A spraying drone's HDPE tank has two filler necks. Each needs a precise rim for its lid, which the tank's own moulding can't give. 4,000 a year.

Datum: middle of the neck's top, x toward the lid's catch, z up.
- Neck: 203 × 99 mm outside, corners 28 mm, widening 1° downward, top edge rounded 6 mm, wall 3 mm; mouth 176 × 72 mm, corners 15 mm. The tank's moulding strays by up to 1.5 mm a side. The joint must stay tight for good.
- Strainer: drops in from above; body 173 × 69 mm, rim 184 × 80 mm and 2 mm thick.
- Gasket: foam ring 4 mm thick, inside 195 × 91 mm, outside 208 × 104 mm. The lid's edge comes down to z 4.8 and should squeeze it by 30%.
- Lid hinge: 3 mm pin along y at x -115, z 9; the lid's own lugs fill y 16 to 20 on both sides.
- Catch: a springy tab with an 8 mm eye hangs at x 105, the eye's middle at z -12.

Pesticide, sun, gloved hands.

Only the tank's own plastic welds to it, so the collar is HDPE. It is moulded, then welded all round.

A 2.5 mm skirt slips 13 mm down over a neck of the drawn size with about 0.3 mm to spare, tapered like the neck. But a neck can come out 1.5 mm a side too large, and there the skirt would jam by 1.2 mm; forced on, it would stay stretched and could crack under pesticide. A skirt wider by that much would run into the lid's tab. So the tank's designer is asked to have the outside of each large neck routed down to the drawn size and taper before welding, over its top 14 mm and, under the barb, 17 mm. That is 1 mm deeper than the collar reaches, so it doesn't land on the routed step. Routing takes up to 1.5 mm of the neck's 3 mm wall; the skirt surrounds what is left, and the weld, along the skirt's lower edge, covers the step. A neck 1.5 mm a side too small leaves a gap of 1.8 mm; there a jig centres the collar before welding, and the weld bridges the gap all round. The model has only the collar, sized for a neck of the drawn size. On top lies a 2 mm flange; 30% off a 4 mm gasket leaves 2.8 mm, which puts the flange's top at z 2. Its opening is 174 × 70 mm, so the strainer's body passes and its rim rests.

A lip 2.6 mm high and 1.8 mm wide runs round the flange. The gasket is stretched over it by 0.5 mm a side and stays put without glue, and the strainer's rim lies inside it.

Two 4 mm lugs stand just inside the lid's, with 3.2 mm holes drilled for the pin. At the other end a 6 mm barb sticks out 2.2 mm, sloped on top, so the tab rides over it and snaps in.

The model, in CadQuery:

```python
"""Filler collar. Welded all round to a neck. Origin in the middle of the neck's top, x toward the catch."""

import cadquery as cq

NECK_L = 203
NECK_W = 99
NECK_R = 28
MOUTH_L = 176
MOUTH_W = 72
MOUTH_R = 15
COLLAR_Z = (-13, 2)
LID_H = 16
LID_PIN = (-115, 9)
LID_PIN_L, LID_LUG = 40, 4  # the lid's lugs stand at the pin's ends, the collar's just inside them


def oblong(length, width, r):
    return cq.Sketch().rect(length, width).vertices().fillet(r)


def pad(sketch, z0, z1, draft=0):
    """Extrudes from z0 up to z1, narrowing by the draft as it leaves z0."""
    return cq.Workplane("XY", origin=(0, 0, z0)).placeSketch(sketch).extrude(z1 - z0, taper=draft)


def neck_plan(grow):
    return oblong(NECK_L + 2 * grow, NECK_W + 2 * grow, NECK_R + grow)


LID_LUG_Y = (LID_PIN_L - LID_LUG) / 2
COLLAR_LUG_Y = LID_LUG_Y - LID_LUG - 0.3
COLLAR_R, BARB_Z, BARB_D, BARB_H = NECK_L / 2 + 3, COLLAR_Z[0], 6, 2.2
GASKET_EDGE = -4

(low, top), (x, z) = COLLAR_Z, LID_PIN
collar = pad(neck_plan(3), low, top, 1)

lug_x0, lug_x1 = x - 4.8, 1 - COLLAR_R
lug_plan = (
    cq.Workplane("XY", origin=((lug_x0 + lug_x1) / 2, 0, low))
    .pushPoints([(0, -COLLAR_LUG_Y), (0, COLLAR_LUG_Y)])
    .rect(lug_x1 - lug_x0, LID_LUG)
    .extrude(LID_H - low, taper=0.6)
)
lugs = (
    cq.Workplane("XZ")
    .polyline([
        (1 - COLLAR_R, low + 5),
        (1 - COLLAR_R, top - 0.5),
        (-COLLAR_R - 3, top - 0.5),
        (x + 4, z + 4.5),
        (x - 6, z + 4.5),
        (x - 6, z - 4),
    ])
    .close()
    .extrude(25, both=True)
    .edges(cq.selectors.NearestToPointSelector((x + 4, 0, z + 4.5)))
    .fillet(4)
    .edges(cq.selectors.NearestToPointSelector((x - 6, 0, z + 4.5)))
    .fillet(5)
    .intersect(lug_plan)
)
collar = collar.union(lugs)

collar = collar.cut(pad(neck_plan(0.5), low, 0, 1))  # large necks are routed to the drawn size before it goes on
collar = collar.cut(pad(oblong(MOUTH_L - 2, MOUTH_W - 2, MOUTH_R - 1), 0, top, -2))

# the gasket is stretched round this lip
lip = pad(neck_plan(GASKET_EDGE + 0.5), top, top + 2.6).cut(pad(neck_plan(GASKET_EDGE - 1.3), top, top + 2.6))
collar = collar.union(lip)

# barb for the lid's catch
tip = COLLAR_R + BARB_H
ramp = (
    cq.Workplane("XZ")
    .polyline([
        (COLLAR_R - 2, BARB_Z - 4),
        (tip - 0.1, BARB_Z - 4),
        (tip, BARB_Z),
        (tip - 2.4, BARB_Z + 4),
        (COLLAR_R - 2, BARB_Z + 4),
    ])
    .close()
    .extrude(4, both=True)
)
barb = cq.Workplane("YZ", origin=(COLLAR_R - 3, 0, BARB_Z)).circle(BARB_D / 2).extrude(6).intersect(ramp)
collar = collar.union(barb)

pin_bore = cq.Workplane("XZ", origin=(x, 0, z)).circle(3.2 / 2).extrude(LID_LUG_Y, both=True)
collar = collar.cut(pin_bore)

result = collar
```
